A 0.48 kg motor contactor clips on a 35 mm hat rail, and this sliding latch holds the rail's 1 mm thick lower lip until a screwdriver draws it with under 20 N. Measured down from the rail's centre and forward from the housing's back, the lip ends at 17.5 mm and seats at 5 mm; the latch's channel is 13.4 mm wide and 3.9 mm deep (5 mm in its middle 8.4 mm, down to 20.8 mm, and open in front from 30.2 mm down), with rear lips 10.4 mm apart and 1.6 mm thick from 18.6 to 27 mm, and a post 5.2 mm wide from 28.5 to 30.5 mm that starts 1.3 mm forward and backs a spring (2.6 mm diameter, 12.7 mm free, 1.6 N/mm). It must yield as the rail is pushed in, stay captive, and take 12 N in a 5 g knock at 50 °C; we need 1,000,000 a year.

The latch must ride over the rail's lip, return by itself and never fall out. I mould it in acetal, which slides well and bends far enough for a snap tongue.

The nose reaches 1.8 mm behind the lip. Its rear slope turns 2.5 mm of push into the 1.8 mm of travel that this takes. A small ramp in front narrows the lip's slot to 1 mm at the lip's edge, so the lip has little room to rattle. Wings 13 mm wide bear on the channel's lips: 12 N on 2 × 1.3 × 8.4 mm averages 0.55 MPa.

The spring pocket is 9.5 mm long, which gives 1.6 × 3.2 = 5 N at rest. Drawn 2.5 mm, the nose clears the lip by 0.7 mm at 9 N, plus friction.

A 0.9 mm tongue carries a barb that snaps 0.8 mm past the post. The strain is 1.5 × 0.9 × 0.8 / 4.5² = 5 %, once. The barb then stops the latch at rest. A 5.2 x 3.1 mm eye takes the screwdriver.

The part in CadQuery (millimetres):

```python
"""Rail latch.

y runs up from the rail's centre and z forward from the housing's back; RAIL_Y, HOOK_Y and GRIP are measured down.
"""

import cadquery as cq

DRAFT = 0.5
PLAY = 0.2
RAIL_Y = 17.7
HOOK_Y = 15.7
HOOK_Z = 3.7
GRIP = [(16.9, HOOK_Z), (18.1, HOOK_Z + 0.6), (18.1, HOOK_Z)]  # ramp on the nose that narrows the slot for the rail's lip
LATCH_X, WING_X, LATCH_TRAVEL = 5, 6.5, 2.5
LATCH_BACK, LATCH_ROOF, WING_Z = 0.2, 1.1, 1.8
LIP_Y, POST_Y, POST_X = (-27, -18.6), (-30.5, -28.5), 2.6
LATCH_SEAT = -19
LATCH_EYE = (-36.6, -33.5)
LATCH_TAIL = -38.3


def both(half):
    return -half, half


def side(sign, span):
    return sorted(sign * v for v in span)


def box(x, y, z):
    """A block between three spans, too shallow to need draft."""
    return cq.Workplane("XY", origin=(x[0], y[0], z[0])).box(
        x[1] - x[0], y[1] - y[0], z[1] - z[0], centered=False
    )


def wedge(x, corners):
    """A (y, z) outline extruded over a span of x."""
    return cq.Workplane("YZ", origin=(x[0], 0, 0)).polyline(corners).close().extrude(x[1] - x[0])


latch = (
    cq.Workplane("XY", origin=(0, (LATCH_TAIL - HOOK_Y) / 2, HOOK_Z))
    .rect(2 * LATCH_X, -HOOK_Y - LATCH_TAIL)
    .extrude(LATCH_BACK - HOOK_Z, taper=DRAFT)
    .union(box(both(WING_X), (LIP_Y[0], -RAIL_Y), (WING_Z, HOOK_Z)))
    .cut(wedge(both(LATCH_X), [(-HOOK_Y, HOOK_Z - 0.6), (-RAIL_Y - 0.2, 0), (-HOOK_Y, 0)]))  # lead-in
    .union(wedge(both(LATCH_X - 1), [(-y, z) for y, z in GRIP]))
    .cut(box(both(1.45), (POST_Y[1], LATCH_SEAT), (LATCH_ROOF, HOOK_Z)))  # spring pocket
    .cut(box(both(POST_X + PLAY), (-40, POST_Y[1] + LATCH_TRAVEL), (LATCH_ROOF, HOOK_Z)))
    .union(
        wedge(both(1.5), [(POST_Y[0], LATCH_ROOF), (POST_Y[0], LATCH_ROOF + 1), (POST_Y[0] - 2.5, LATCH_ROOF)])
    )  # snaps past the post
    .cut(box(both(POST_X), LATCH_EYE, (0, HOOK_Z)))  # screwdriver eye
)
for s in (1, -1):  # slits make the barb's tongue a spring
    latch = latch.cut(box(side(s, (1.5, POST_X)), (LATCH_EYE[1], POST_Y[1] + LATCH_TRAVEL), (0, HOOK_Z)))

result = latch
```
